A two-wheeled robot of 450 g needs a third, sliding floor contact 56 mm behind its axle, carrying up to about 1.8 N over classroom floors. It sits against a flat base 24 mm above the floor, where two M3 screws come from below, one on the centre line 33.3 mm behind the axle and one 30.8 mm to the right and 52 mm behind it; each has a head 5.6 mm wide and 2.4 high and 1.6 mm of length to spare for this part. A knock of 10 N may push the contact point forward. Make 200 a year.

Both screws lie away from the contact point, so the skid is a block with two arms. It is printed in PLA with its flat top on the bed and its tip up: the arms then lie along the layers and the counterbores open upward.

The tip is 2.2 mm square, widens to 9.6 mm at 3 mm height, and reaches the block's full 18 mm at 14 mm. That slope lets it ride over small edges.

The arms are 10 mm wide and 4 mm thick. The knock acts about 22 mm below their middle: 220 N mm on the front arm's weakest section, about 11 mm³ through its counterbore, is 20 MPa if that arm takes it alone. Counterbores leave 1.6 mm under each screw head, which uses the spare length and brings the heads flush with the arms.

The part in CadQuery (millimetres):

```python
"""Skid. Bears flat on the base's underside. Origin at the tip."""

import math

import cadquery as cq

LEAD_IN = 0.4  # chamfer on the print bed
SCREW_HOLE = 3.4
BASE_Z = 24
SKID_Y, SKID_W, SKID_R = 56, 18, 2.5
SKID_SECTIONS = ((0, 2.2, 1), (3, 9.6, 2), (14, SKID_W, SKID_R))  # height, width, corner radius
SKID_ARM_W, SKID_ARM_T, SKID_PAD_T, SKID_PAD_D = 10, 4, 1.6, 6.4  # two arms under the base's rear screws
BODY_SCREWS = ((33.5, -33), (-33.5, -33), (0, 33.3))
BAY_X = -30.8
BOX_SCREW_Y = 52


def skid_screws():
    """The screw on the centre line and the one to the right, from the axle's middle: x to the robot's left, y to its rear."""
    return [BODY_SCREWS[2], (BAY_X, BOX_SCREW_Y)]


screws = [(x, y - SKID_Y) for x, y in skid_screws()]
sections = [
    cq.Sketch().rect(width, width).vertices().fillet(radius).moved(cq.Location(cq.Vector(0, 0, z)))
    for z, width, radius in (*SKID_SECTIONS, (BASE_Z, SKID_W, SKID_R))
]
skid = cq.Workplane("XY").placeSketch(*sections).loft(ruled=True)
for x, y in screws:
    arm = (
        cq.Workplane("XY", origin=(x / 2, y / 2, BASE_Z))
        .slot2D(math.hypot(x, y) + SKID_ARM_W, SKID_ARM_W, math.degrees(math.atan2(y, x)))
        .extrude(-SKID_ARM_T)
    )
    skid = skid.union(arm)
skid = skid.faces(">Z").edges().chamfer(LEAD_IN)

# the screws go in from below, where the workplane's y is reversed
underside = cq.Plane(origin=(0, 0, BASE_Z - SKID_ARM_T), xDir=(1, 0, 0), normal=(0, 0, -1))
skid = (
    skid.copyWorkplane(cq.Workplane(underside))
    .pushPoints([(x, -y) for x, y in screws])
    .cboreHole(SCREW_HOLE, SKID_PAD_D, SKID_ARM_T - SKID_PAD_T)
)

result = skid
```
